An outrunner motor on a crop-spraying drone needs the end cap that joins its magnet ring, its shaft and the propeller. Datum: the motor's mounting face.

- Magnet ring: 88.6 mm outside, 85.8 mm bore, upper edge at 36 mm, to be bonded on true.
- Shaft: ground to 15.04 mm, pressed in. Its head rests on the cap at 47 mm.
- The upper bearing's inner ring, 19.2 mm outside, has its face at 31 mm, and the cap must bear on it alone.
- Copper windings reach 32 mm in height, between 27 and 39 mm from the axis. They need cooling air.
- The propeller hub sits at 47 mm on four M4 screws on a 23 mm circle. Screw ends hang 8 mm below it, 33 mm from the axis.
- Peak torque is 3.9 N m and thrust 150 N; the cap turns at up to 3,730 rpm.

Yearly need: 6,000, used outdoors in chemical mist.

At this speed the ring, shaft bore and propeller seat must run true to one another. I start from a forged 6061-T6 blank and turn it in two set-ups, with the bore and the ring's spigot cut in the same one.

The cap is a 5 mm disc with its underside at 33 mm, 1 mm above the windings. A spigot 85.8 mm across centres the magnet ring, and a rim stops it at 36 mm. In the middle a 19 mm collar reaches down to the bearing's inner ring and touches nothing else.

A 32 mm boss rises 9 mm above the disc, so the hanging screw ends clear it by 1 mm. The four M4 threads in it leave 2 mm to the shaft's bore.

Thrust goes from boss to shaft, so the disc carries little but torque: 3.9 N m at 23 mm radius is 28 N on each of six spokes. That leaves room for six milled windows over the windings. The spokes are about 9.4 mm wide at their narrowest. The part is anodised.

CAD program (CadQuery, mm):

```python
"""Motor bell. The rotor's end cap: a spigot for the magnet ring, cooling windows and the propeller face."""

import cadquery as cq

MOTOR_D = 88.6
TOWER_H = 31
BEARING = (15, 28, 7)  # 6902 with C3 clearance
RING_Z = 5
RING_H = 31
RING_WALL = 1.4
BELL_Z, BELL_TOP, BELL_BOSS_D, BELL_BOSS_TOP = 33, 38, 32, 47
BELL_COLLAR_D = 19  # bears on the upper bearing's inner ring
BELL_WINDOWS, BELL_WINDOW = 6, (22, 37, 13)  # inner and outer radius, half the width at the outer one
PROP_PCD = 23  # four M4, as on bought propellers of this size


def bell_window():
    inner, outer, width = BELL_WINDOW
    points = [(r, way * width * r / (inner + outer) * 1.6) for r, way in ((inner, -1), (outer, -1), (outer, 1), (inner, 1))]
    profile = cq.Sketch().polygon(points + points[:1]).vertices().fillet(3.5)
    return cq.Workplane("XY").placeSketch(profile).extrude(BELL_BOSS_TOP)


ring, spigot = RING_Z + RING_H, MOTOR_D / 2 - RING_WALL
bell = (
    cq.Workplane("XZ")
    .polyline([
        (BEARING[0] / 2, TOWER_H), (BELL_COLLAR_D / 2, TOWER_H), (BELL_COLLAR_D / 2, BELL_Z),
        (spigot - 0.4, BELL_Z), (spigot, BELL_Z + 0.4), (spigot, ring), (MOTOR_D / 2, ring),
        (MOTOR_D / 2, BELL_TOP - 1.5), (MOTOR_D / 2 - 1.5, BELL_TOP), (BELL_BOSS_D / 2, BELL_TOP), (BELL_BOSS_D / 2, BELL_BOSS_TOP),
        (BEARING[0] / 2 + 0.4, BELL_BOSS_TOP), (BEARING[0] / 2, BELL_BOSS_TOP - 0.4),
    ])
    .close()
    .revolve(360, (0, 0, 0), (0, 1, 0))
)

window = bell_window()
for k in range(BELL_WINDOWS):
    bell = bell.cut(window.rotate((0, 0, 0), (0, 0, 1), 360 * k / BELL_WINDOWS))

result = (
    bell.copyWorkplane(cq.Workplane("XY", origin=(0, 0, BELL_BOSS_TOP)))
    .polarArray(PROP_PCD / 2, 45, 360, 4)
    .hole(4)
)
```
